- Main member of a lifting arm that swings from −25° to +45°.
- Datum: the shoulder axis, u = 0, u along the arm, w upward from its middle.
- Shoulder shaft: 34.93 across, runs crosswise through the arm at u = 0 and is fixed in it.
- Tip: two fork plates, 90 apart inside, grip the arm's sides from u = 990 and carry a pivot at u = 1,215. Level, it loads the arm with 2.9 kN down and 10 kN back along it.
- Lift cylinder: pushes forward with 15.7 kN at u = 960, w = −200, through two lugs on the underside from u = 790 to 925.
- Link bracket, both sides: M6 screws at u = 682 and 762, w = 20.
- Handles, both sides: M6 screws at u = 821 and 855, w = ±24.
- Two 8 mm air tubes and one of 14 enter from below at u = 75, through a rubber grommet for a 50 hole in 6 plate, bore 44, and leave at the tip.
- 20 a year.

The cylinder pushes 200 mm below the arm's middle, so the worst bending is just behind its lugs: 15.7 kN × 200 mm, less what the tip load takes back, is about 2 kN·m. A 90 × 90 × 6 box in S355 has a section modulus of about 50,000 mm³, which gives 40 MPa. That leaves room for the welds at lugs, fork and shoulder.

A box also stands side pushes at the handles, gives the fork plates flat sides 90 apart, and hides the air tubes inside.

The tube is sawn square, from u = −40 to 1,040. The tail leaves 22.5 mm of steel behind the 35 mm shoulder hole, and the front end gives the fork plates 50 mm of overlap. The tubes enter through a 50 mm hole in the underside, close to the shoulder, where bending is small.

Bracket and handles screw into M6 threads in the 6 mm walls, so no nuts are needed inside.

The model, in FreeCAD:

```python
"""Arm tube, drawn on end: from the shoulder axis, u runs along z and w along y."""

import FreeCAD as App
import Part
from FreeCAD import Vector

TRUNNION_HOLE = 35
ARM_SIZE = 90
ARM_WALL = 6
ARM_R = 10
ARM_TAIL = -40
ARM_TUBE_END = 1040
ARM_HALF = ARM_SIZE / 2
ARM_WAY_U, ARM_WAY_D = 75, 50  # the tubes' way into the arm's underside
BRACKET_U = 722
BRACKET_SCREWS = [(-40, 20), (40, 20)]
HANDLE_U = 838
HANDLE_SCREWS = [(x, y) for x in (-17, 17) for y in (-24, 24)]


def rounded_bar(width, height, radius):
    """A bar as long as the arm, centred on the z axis, with its long edges rounded."""
    bar = Part.makeBox(width, height, ARM_TUBE_END - ARM_TAIL, Vector(-width / 2, -height / 2, ARM_TAIL))
    long_edges = [e for e in bar.Edges if abs(e.Vertexes[0].Z - e.Vertexes[1].Z) > 1]
    return bar.makeFillet(radius, long_edges)


def box_section(width, height, wall, radius):
    outer = rounded_bar(width, height, radius)
    return outer.cut(rounded_bar(width - 2 * wall, height - 2 * wall, radius - wall))


def cross_hole(diameter, y, z):
    """A cutter along x, for a hole across the arm."""
    return Part.makeCylinder(diameter / 2, ARM_SIZE + 2, Vector(-ARM_HALF - 1, y, z), Vector(1, 0, 0))


tube = box_section(ARM_SIZE, ARM_SIZE, ARM_WALL, ARM_R)
holes = [cross_hole(TRUNNION_HOLE, 0, 0)]
holes.append(Part.makeCylinder(ARM_WAY_D / 2, 2 * ARM_WALL, Vector(0, -ARM_HALF, ARM_WAY_U), Vector(0, 1, 0)))
holes += [cross_hole(6, w, BRACKET_U + u) for u, w in BRACKET_SCREWS]  # tapped M6
holes += [cross_hole(6, w, HANDLE_U + u) for u, w in HANDLE_SCREWS]  # tapped M6

result = tube.cut(holes)
Part.show(result)
```
